Between a camera's film gate and its moving lens plate, a light-tight bellows folds into 14.4 mm and stretches by 54 mm; this is its lower half, and a matching upper half is cemented over it along the middle of both sides. Its ends wrap two steel frames 0.46 mm thick, 61 mm square at the gate and 38.6 mm square at the lens, and must leave free the picture's light, 56 mm square at the gate, and the collar of a ring, 27.4 mm across at the lens. The well is 31.1 mm from the axis on either side, but from 1.2 mm ahead of the gate wall a cheek of the lens plate runs below it, 29.46 mm from the axis. The head of a rivet in this cheek, 2.4 mm across and centred 3.7 mm ahead of the gate wall when folded, stands in to 29.21 mm. It is folded thousands of times, and 20,000 are needed a year.

A closed tube with pleats on all four sides would lock onto its former. A half comes straight off, so the cloth, 0.25 mm thick, is pleated hot over a former, turned in at both ends and trimmed.

There are 16 folds, 5.2 mm deep, with a taper of 0.61 mm per fold. The 15 legs between them are 4.6 and 5.8 mm long in turn, but 4.2 and 5.4 mm on either side of the bottom's widest ridge, and at least 76.6 mm in all. Open, the bellows spans 14.4 + 54 = 68.4 mm, so the cloth is never pulled flat.

The mean half-width narrows from 27.1 to 17.9 mm and follows the light toward the lens. Where the bottom has a ridge the sides have a valley, so that the corners can fold.

The bottom's first fold goes inward for another reason: the lens plate's cheek starts right in front of the frame. With an even taper the widest ridge on that side would reach 29.3 mm and just pass the cheek at 29.46, but the folded ridge would run 0.1 mm into the rivet's head at 29.21 and chafe there. So this ridge is drawn in by 0.4 mm, to 28.9 mm, and passes the head by 0.3 mm; that 0.3 mm needs watching in production. The upper half meets the same rivet in the upper cheek, and its designer is asked to draw in its widest ridge by the same 0.4 mm.

The model, in CadQuery:

```python
"""Lower bellows, folded. The lens axis is the y axis, toward the lens, and z points up; the gate wall's front face is at y = 5.8."""

import cadquery as cq

T = 0.91  # thickness of the lens plate
FOIL = 0.46
CLOTH = 0.25
HALF = 35.7
GATE = 56
FLOOR = (4.3, 5.8)
SEAT = 21.1
REAR_FRAME = 30.5
FRONT_FRAME = 19.3
FRONT_OPENING = 14.5
FOLDS, FOLD_MEAN, FOLD_STEP, FOLD_DEPTH = 16, 27.7, 0.61, 5.2
RIVET_DROP = 0.4  # the bottom's widest ridge is drawn in so much, to pass the rivet in the lens plate's cheek


def mirrored(*corners):
    return [*corners, *[(-x, y) for x, y in reversed(corners)]]


BELLOWS_Y = (FLOOR[1] + CLOTH, SEAT - T - CLOTH)


def bellows_form(out):
    """The solid under a face of the bellows that lies so far outside its lining."""
    rear, front = BELLOWS_Y
    pitch = (front - rear - 2 * FOIL - 2 * CLOTH) / (FOLDS + 1)
    forms = []
    for plane, ridges in (("XY", 1), ("ZY", 0)):
        side = [(REAR_FRAME + out, rear - out), (REAR_FRAME + out, rear + FOIL + out)]
        for i in range(1, FOLDS + 1):
            ridge = i % 2 == ridges
            r = FOLD_MEAN - i * FOLD_STEP + FOLD_DEPTH * (ridge - 0.5) - RIVET_DROP * (ridge and i == 2)
            land = 0.03 + (out if ridge else 2.4 * CLOTH - out)
            for s in (-1, 1):
                if not (ridge and i == 1 and s < 0):
                    side.append((r + out, rear + FOIL + CLOTH + i * pitch + s * land))
        if not ridge:
            side.append((FRONT_FRAME + out, front - FOIL - out))
        side.append((FRONT_FRAME + out, front + out))
        forms.append(cq.Workplane(plane).polyline(mirrored(*side)).close().extrude(HALF, both=True))
    return forms[0].intersect(forms[1])


def bellows_necks(inset):
    """The openings at both ends."""
    necks = cq.Workplane("XZ")
    for y, way, half in zip(BELLOWS_Y, (1, -1), (GATE / 2 + 0.2, FRONT_OPENING)):
        neck = (
            cq.Workplane("XZ", origin=(0, y, 0))
            .rect(2 * (half - inset), 2 * (half - inset))
            .extrude(2 * way)
        )
        necks = necks.add(neck)
    return necks


lining = bellows_form(0)
for neck in bellows_necks(0).vals():
    lining = lining.union(cq.Workplane(obj=neck))

half = (
    bellows_form(CLOTH)
    .cut(lining)
    .cut(cq.Workplane("XY").box(2 * HALF, 2 * HALF, HALF, centered=(True, True, False)))
)

result = half
```
